We need the output shaft of a micro servo with its gear wheel, 5,000 a year. It turns a steering horn 90° each way, with 0.16 N·m at most, 16 N sideways near the tip and 40 N pushed down.

Heights are from the top of the lower bearing.
- Lower bearing: 1.5 × 6 × 3, with a 0.2 mm shim on it.
- Upper bearing: 5 × 8 × 2.5, from 5.35 to 7.85, fitted over the shaft's tip.
- Driving pinion: 10 teeth, module 0.25, 25°, shifted +0.4, 5.3 mm away, teeth from 2.85 to 5.2. The ratio is 3.2 : 1.
- A loose gear with a 1.8 mm bore runs on the shaft between 0.23 and 2.97.
- Sensor: D-shaped hole 1.475 mm, 1.18 mm across the flat, from -5.2 to -3.2. It must turn without play.
- Stop: a groove in the cover's 8.65 mm bore, centred opposite the pinion, out to radius 4.75, from 3.8 to 4.75. Its ends meet the bore 103.2° each way from that centre.
- Horn: 25-tooth spline, 4.9 mm, standing 3.2 mm above the case at 8.35; M2.5 screw.

One piece has to carry teeth, spline, stop and sensor flat in fixed relation, so I mould it in 16MnCr5. It is then tapped, hardened below the spline, nickel plated, and last of all ground on journals, shoulders and flat: 0.003 mm of nickel left there would add 0.006 mm to the diameter, and the lower bearing has only 0.005 mm of play.

The ratio gives 32 teeth on a 2.2 mm face. The tooth force is 0.16 / 0.00404 = 40 N, about 180 MPa in the roots with a form factor of 0.4. The centres are 0.05 mm wider than standard, so the wheel's teeth are thickened to suit.

The upper journal is 5.004 mm for a press fit, against a shoulder that takes a pull. Below the wheel the shaft is 1.785 mm for the loose gear, then 1.495 mm to slide into the lower bearing. The step between them passes the 40 N to the shim and leaves 0.03 mm of end play.

The flat leaves 1.2 mm, 0.02 mm tight in the sensor, with a ramp to turn it into line. The stop lug is 1.4 mm wide and 1.6 mm high. At the bore it takes up 8.2° each side of its middle, so it stops at 95°, 5° past the horn's travel.

CAD program (FreeCAD, mm):

```python
"""Output gear. Wheel, stop lug, spline and sensor spindle in one; z = 0 is the wheel's underside, 3 mm above the top of the lower bearing. tier_z, spline_top, spline_foot and spindle_end count from the underside of the case, 12.65 mm below the top of that bearing. stock lies on what is ground: journals, shoulders and flat."""

import math
import FreeCAD as App
import Part
from FreeCAD import Vector

tier_z = 20.5
edge_break = 0.1
lead_in = 0.15
stages = [(0.15, 9, 38, 0.5, 20, 0.03, 0.5), (0.2, 9, 44, 0.5, 20, 0.03, 0.7), (0.2, 13, 40, 0.5, 25, 0.02, 1.2), (0.25, 10, 32, 0.4, 25, 0.035, 2.2)]
pinion_addendum = 0.9
wheel_gap, end_play, bore_play = 0.15, 0.03, 0.015  # between the wheels, between ground faces, and in the greased bores
centres = [m * (pinion + wheel) / 2 for m, pinion, wheel, *_ in stages]
centres[3] = centres[2]  # the last mesh is spread to suit the others, which thickens its wheel's teeth
faces = [face for *_, face in stages]
second_bore = 1.8
spline_teeth, spline_d, spline_root_d, spline_top, spline_foot = 25, 4.9, 4.25, 24.2, 20.9  # 25T micro servo spline
spline_land, spline_gap, spline_chamfer = 0.16, 0.1, 0.4
horn_thread, horn_thread_depth, horn_core_d, horn_core_depth, horn_sink_d = 2.5, 4, 2.05, 5, 2.9
upper_bearing = (5, 8, 2.5, 5.8, 7.2)  # bore, outside, width, inner ring's outside, outer ring's bore
lower_bearing = (1.5, 6, 3, 2.9, 5)
journal_d = upper_bearing[0] + 0.004
spindle_d = lower_bearing[0] - 0.005
stub_d = second_bore - bore_play  # the spindle above its shoulder, where the second gear runs
shim_t = 0.2
spindle_flat, spindle_end, flat_length, flat_ramp = 1.2, 7.3, 2.3, 0.4
lug_circle = 3.95
lug_r = 0.7
lug_h = 1.6
upper_bearing_z = tier_z - upper_bearing[2]
wheel_z = [upper_bearing_z - sum(face + wheel_gap for face in faces[k:]) for k in range(4)]
deck_z = wheel_z[0] - wheel_gap
shoulder_z = deck_z + shim_t + end_play
UP = Vector(0, 0, 1)
DOWN = Vector(0, 0, -1)


def polar(r, degrees):
    return Vector(r * math.cos(math.radians(degrees)), r * math.sin(math.radians(degrees)), 0)


def polygon(points):
    return Part.Face(Part.makePolygon(points + points[:1]))


def involute(angle):
    return math.tan(angle) - angle


def gear_outline(stage, wheel):
    """Involute teeth with round roots. Pinions are shifted outward; wheels as far as the centre distance asks, and are thinned by the backlash."""
    m, pinion_teeth, wheel_teeth, pinion_shift, pressure_angle, backlash, _ = stages[stage]
    alpha, pair = math.radians(pressure_angle), (pinion_teeth + wheel_teeth) / 2
    wheel_shift = (involute(math.acos(m * pair * math.cos(alpha) / centres[stage])) - involute(alpha)) * pair / math.tan(alpha) - pinion_shift
    teeth, shift, addendum, play = (wheel_teeth, wheel_shift, 1, backlash) if wheel else (pinion_teeth, pinion_shift, pinion_addendum, 0)
    pitch_r, step = m * teeth / 2, 360 / teeth
    base_r, tip_r, root_r = pitch_r * math.cos(alpha), pitch_r + m * (addendum + shift), pitch_r - m * (1.25 - shift)
    foot_r = root_r + 0.25 * m
    radii = [foot_r + (tip_r - foot_r) * t for t in ((0, 0.5, 1) if teeth > 35 else (0, 0.15, 0.35, 0.65, 1))]  # a strongly curved flank takes two arcs

    def half(r):
        thickness = m * (math.pi / 2 + 2 * shift * math.tan(alpha)) - play
        return math.degrees(thickness / (2 * pitch_r) + involute(alpha) - involute(math.acos(min(1, base_r / r))))

    points = []  # every second one is the middle of an arc
    for a in (k * step for k in range(teeth)):
        points += [polar(r, a - half(r)) for r in radii]
        points.append(polar(tip_r, a))
        points += [polar(r, a + half(r)) for r in reversed(radii)]
        points.append(polar(root_r, a + step / 2))
    points.append(points[0])
    arcs = [Part.Arc(*points[k:k + 3]).toShape() for k in range(0, len(points) - 1, 2)]
    return Part.Face(Part.Wire(arcs))


def spline_points():
    step = 360 / spline_teeth
    land, gap = math.degrees(spline_land / spline_d), math.degrees(spline_gap / spline_root_d)
    tooth = [(spline_root_d, gap - step / 2), (spline_d, -land), (spline_d, land), (spline_root_d, step / 2 - gap)]
    return [polar(d / 2, k * step + a) for k in range(spline_teeth) for d, a in tooth]


stock = 0
tapped = True

seat, foot, top, step, end = (z - wheel_z[3] for z in (upper_bearing_z, spline_foot, spline_top, shoulder_z, spindle_end))

spline = polygon(spline_points()).extrude(Vector(0, 0, top - foot)).translated(Vector(0, 0, foot))
spline = spline.common(Part.makeCone(spline_d / 2 - spline_chamfer + top - foot, spline_d / 2 - spline_chamfer, top - foot, Vector(0, 0, foot)))

journal_r, stub_r, spindle_r, shoulder_r = journal_d / 2 + stock, stub_d / 2 + stock, spindle_d / 2 + stock, upper_bearing[3] / 2 - edge_break
profile = [(0, end), (spindle_r - lead_in, end), (spindle_r, end + lead_in), (spindle_r, step - stock), (stub_r, step - stock), (stub_r, 0), (shoulder_r, 0),
           (shoulder_r, seat + stock), (journal_r, seat + stock), (journal_r, foot - lead_in), (spline_d / 2, foot), (0, foot)]
spindle = polygon([Vector(x, 0, z) for x, z in profile]).revolve(Vector(0, 0, 0), UP, 360)

wheel = gear_outline(3, wheel=True).extrude(Vector(0, 0, faces[3] + stock)).translated(Vector(0, 0, -stock))

lug_inside = -lug_circle + 2 * lug_r
lug_outline = Part.Wire([
    Part.Arc(Vector(-lug_circle, lug_r, 0), Vector(-lug_circle - lug_r, 0, 0), Vector(-lug_circle, -lug_r, 0)).toShape(),
    Part.makePolygon([Vector(-lug_circle, -lug_r, 0), Vector(lug_inside, -lug_r, 0), Vector(lug_inside, lug_r, 0), Vector(-lug_circle, lug_r, 0)]),
])
lug = Part.Face(lug_outline).extrude(Vector(0, 0, lug_h + stock)).translated(Vector(0, 0, -stock))

gear = spline.fuse(spindle).removeSplitter()
gear = gear.fuse(wheel).removeSplitter()
gear = gear.fuse(lug).removeSplitter()

# the flat, with a ramp that turns the sensor's rotor into line
flat_x = spindle_flat - spindle_d / 2 + 2 * stock
profile = [(flat_x - flat_ramp / 2, end), (spindle_d, end), (spindle_d, end + flat_length), (flat_x, end + flat_length), (flat_x, end + flat_ramp)]
gear = gear.cut(polygon([Vector(x, -spindle_d, z) for x, z in profile]).extrude(Vector(0, 2 * spindle_d, 0)))

mouth = Vector(0, 0, top)
gear = gear.cut(Part.makeCylinder(horn_core_d / 2, horn_core_depth, mouth, DOWN))
gear = gear.cut(Part.makeCone(horn_sink_d / 2, horn_core_d / 2, (horn_sink_d - horn_core_d) / 2, mouth, DOWN))
if tapped:
    gear = gear.cut(Part.makeCylinder(horn_thread / 2, horn_thread_depth, mouth, DOWN))

result = gear.removeSplitter()
Part.show(result)
```
